A gas spring raises the truck's tiller when the operator lets go. This lug holds the spring's lower eye on the tiller's foot plate.

Datum: the axis of that eye, which runs crosswise. The foot plate's top face lies 42 mm below it. The plate's front edge, with a cover plate on it, is 20 mm ahead of the axis; behind, the plate is free for 70 mm.

The eye is 6 mm wide. It turns on a shoulder screw with a 6 mm shoulder, 10 mm long, and an M5 thread 9.5 mm long, driven in from the right. The middle of the eye is 5 mm from the lug's face.

The spring gives 150 N, up to about 200 N when compressed. With the tiller up it pushes almost straight down; with the tiller lowered it pushes down and rearward, about 35° below level. 200 a year, indoors.

The forces are small, so the screw sets the thickness: a 10 mm plate takes the whole 9.5 mm thread without letting it through. I laser-cut it from S235, tap it M5 and weld it upright on the foot plate.

The top is rounded to 9 mm about the thread, which leaves 6.5 mm of metal round it. From there the flanks run down to a 38 mm foot, 14 mm ahead of the axis and 24 mm behind. The longer side is at the rear because the spring pushes that way when the tiller is lowered. In front, 6 mm stays free to the cover plate.

At its worst the spring pushes rearward with 200 × cos 35° = 164 N at 42 mm, or 6.9 N m. On the foot's 2,400 mm³ that is 3 MPa.

The lug is coated together with the tiller's bracket.

The part in build123d (millimetres):

```python
"""Spring lug, drawn flat from the truck's zero point: x runs rearward, y up and z to the right. The eye's axis, the brief's datum, is at x 66, y 848; the eye's side is z = 10."""

import math
from build123d import *

FOOT_Z = 794
FOOT_T = 12
GAS_LOW = (66, 848)
CUT = Mode.SUBTRACT


def polar(radius, angle):
    return radius * math.cos(math.radians(angle)), radius * math.sin(math.radians(angle))


def closed(turns):
    """A face from (start, middle, end) arcs and (point,) corners, joined by lines."""
    edges = []
    for turn, following in zip(turns, turns[1:] + turns[:1]):
        if len(turn) == 3:
            edges.append(Edge.make_three_point_arc(*turn))
        if (turn[-1] - following[0]).length > 1e-6:
            edges.append(Edge.make_line(turn[-1], following[0]))
    return Face(Wire(edges))


def lobes(*circles):
    """The outline round circles (x, y, r), given anticlockwise; r = 0 is a corner."""
    normals, turns = [], []
    for a, b in zip(circles, circles[1:] + circles[:1]):
        normals.append(math.degrees(math.atan2(b[1] - a[1], b[0] - a[0]) - math.acos((a[2] - b[2]) / math.dist(a[:2], b[:2]))))
    for k, (x, y, r) in enumerate(circles):
        sweep = (normals[k] - normals[k - 1]) % 360
        turns.append(tuple(Vector(x, y) + Vector(*polar(r, normals[k - 1] + sweep * f)) for f in ((0, 0.5, 1) if r else (0,))))
    add(closed(turns))


def holes(diameter, *places):
    with Locations(*places):
        Circle(diameter / 2, mode=CUT)


with BuildPart() as lug:
    with BuildSketch():
        lobes((*GAS_LOW, 9), (GAS_LOW[0] - 14, FOOT_Z + FOOT_T, 0), (GAS_LOW[0] + 24, FOOT_Z + FOOT_T, 0))
        holes(5, GAS_LOW)
    extrude(amount=10)

result = lug.part
```
